Background: a servo motor's holding brake clamps a turning disc between two steel faces when the power fails.

What the disc must do:
- Hold at least 18 N m with 840 N of clamping force. Torque may reach 25 N m.
- Fit the space between the faces: 6.0 when clamped, 6.2 when released.
- Stay inside three posts, 8 across, on a 50 radius round the shaft's axis.
- Slide freely on a steel hub, 40 square with corners of 5 radius, and turn on it by less than 1°. The hub's end lies 0.5 inside the disc's rear face, so the disc hangs on its last few millimetres.
- Drop over the hub, whose end has a 0.8 chamfer, without being seen, as part of the finished brake.
- Run released at up to 3000 rpm, at about 100 °C.

Quantity: 12,000 a year.

Torque grows with radius, so the lining lies as far out as the posts allow: from 79 to 91 across, 0.5 inside them. The mean radius is 42.5, and two faces give 840 × 2 × 0.0425 × 0.28 = 20 N m at a friction of 0.28. The compound is specified never to fall below that.

The whole disc is hot-pressed from phenolic friction compound, which saves a carrier and a bonded lining. It parts at mid-thickness, with 2° of draft on the rim. The faces are turned to 6.0, since this size sets the brake's gap. The web inside the lining is 5 thick, so only the lining touches.

The square hole is milled to 40.15. On flats 30 long that is 0.6° of play. Its corners have 4 radius and clear the hub's, so the flats drive. A 0.5 chamfer leads it over the hub.

CAD program (FreeCAD, mm):

```python
"""Friction disc. Clamped on centre in the finished brake; its lead-in and the hub's catch 1.3."""

import math
import FreeCAD as App
import Part
from FreeCAD import Vector

LEAD_IN = 0.5
DISC_D, LINING_BORE, DISC_T, DISC_WEB, DISC_CORNER_R = 91, 79, 6, 5, 4
HUB_SQUARE = 40
HUB_PLAY = 0.15


def lean(length, angle):
    """How far a drafted wall moves in over that length."""
    return length * math.tan(math.radians(angle))


def half_section(points):
    """The face to revolve about z, through corners (r, z)."""
    corners = [Vector(r, 0, z) for r, z in points]
    return Part.Face(Part.makePolygon(corners + corners[:1]))


def disc_square():
    """The friction disc's hole for the hub."""
    width = HUB_SQUARE + HUB_PLAY
    square = Part.makeBox(width, width, DISC_T, Vector(-width / 2, -width / 2, 0))
    uprights = [e for e in square.Edges if e.BoundBox.ZLength > DISC_T / 2]
    return square.makeFillet(DISC_CORNER_R, uprights).rotated(Vector(0, 0, 0), Vector(0, 0, 1), 45)


sink = (DISC_T - DISC_WEB) / 2
side = [(0, sink), (LINING_BORE / 2 - 1, sink), (LINING_BORE / 2, 0), (DISC_D / 2 - lean(DISC_T / 2, 2), 0)]
section = half_section([*side, (DISC_D / 2, DISC_T / 2), *[(r, DISC_T - z) for r, z in side[::-1]]])
disc = section.revolve(Vector(0, 0, 0), Vector(0, 0, 1), 360)
disc = disc.cut(disc_square())
disc = disc.makeChamfer(LEAD_IN, [e for z in (sink, DISC_T - sink) for e in disc.Edges
                                  if abs(e.CenterOfMass.z - z) < 0.01 and len(e.Vertexes) == 2])

result = disc
Part.show(result)
```
